When a drone settles over its floating pod, a 44 mm ball on the pod's stalk has to find a claw above. Design the guide that leads it there from up to 50 mm off the axis to within 2 mm. It mounts at the underside of a level plate, which is the datum: 10 mm thick, with a 160 mm hole on the axis and three M3 screw positions at 88 mm radius, 120° apart. The claw's lowest parts are 95 mm above the datum. The pod's body, 116 mm across, comes up to 25 mm above the datum during a catch, and afterwards the hanging pod may swing against the guide with up to 90 N. Salt water; five a year.

To take a 44 mm ball from 50 mm aside, the mouth needs at least 72 mm radius. The 160 mm hole allows more: after fit and wall I get 77.75 mm, which accepts the ball from 55 mm aside.

From there a cone narrows to a 47 mm throat, which leaves the ball 1.5 mm to either side. The funnel's own play of 0.2 mm at its screws adds to that, so the ball can stand 1.5 + 0.2 = 1.7 mm off the axis. A 48 mm throat would use up the whole 2 mm by itself, and with the play at the screws the ball could stand 2.2 mm off, 0.2 mm too far. The cone is 84 mm high and leans about 33° from the vertical, steep enough for the ball to slide up it. The throat runs straight for its last 8 mm and ends 6 mm below the claw.

The wall is 2 mm, measured square to the cone. A 3 mm flange goes under the plate and a 5 mm lip centres the part in the hole to within 0.25 mm as it goes in. The three screws have only 0.2 mm of play in their 3.4 mm holes, so they, and not the lip, take the push of a swinging pod. Even if one screw takes all 90 N, it presses on the 3 mm flange with 10 MPa, which PA12 bears easily.

Sintered PA12 suits a thin, tough shell at five a year. It gives under a knock and does not rust.

The model, in OpenSCAD:

```openscad
/*
Funnel. Takes the ball from 55 mm aside to within 1.7 mm of the claw's axis, and is the fender of the swinging pod.
The plate's underside, the datum, lies at z = 145.
*/

$fn = 192;
eps = 0.01;

CLEAR_3 = 3.4;  // ISO 273 clearance hole
LEAD_IN = 0.5;
SHELF_T = 10;
SHELF_HOLE = 160;
GUIDE_Z = [202, 155];
GUIDE_TURN = 60;
THROAT_D = 47;
THROAT_Z = 234;
THROAT_L = 8;
FUNNEL_WALL = 2;
FUNNEL_PILOT = 5;
FUNNEL_FLANGE_R = 94;
FUNNEL_FLANGE_T = 3;
FUNNEL_SCREW_R = 88;
PRINTED_PLAY = 0.25;

seat = GUIDE_Z[1] - SHELF_T;
pilot = SHELF_HOLE / 2 - PRINTED_PLAY;
throat = THROAT_D / 2;
mouth = pilot - FUNNEL_WALL;
under = seat - FUNNEL_FLANGE_T;
knee = THROAT_Z - THROAT_L;
lean = (mouth - throat) / (knee - under);
skin = FUNNEL_WALL * norm([1, lean]);

// Places its children on a bolt circle.
module circle_of(r, count, start = 0) {
    for (k = [0 : count - 1])
        rotate([0, 0, start + 360 * k / count])
            translate([r, 0, 0])
                children();
}

module funnel() {
    difference() {
        rotate_extrude()
            polygon([
                [mouth, under],
                [FUNNEL_FLANGE_R, under],
                [FUNNEL_FLANGE_R, seat],
                [pilot, seat],
                [pilot, seat + FUNNEL_PILOT - LEAD_IN],
                [pilot - LEAD_IN, seat + FUNNEL_PILOT],
                [mouth + skin - lean * (FUNNEL_FLANGE_T + FUNNEL_PILOT), seat + FUNNEL_PILOT],
                [throat + skin, knee],
                [throat + skin, THROAT_Z],
                [throat, THROAT_Z],
                [throat, knee]
            ]);

        circle_of(FUNNEL_SCREW_R, 3, GUIDE_TURN)
            translate([0, 0, under - eps])
                cylinder(d = CLEAR_3, h = FUNNEL_FLANGE_T + 2 * eps);
    }
}

funnel();
```
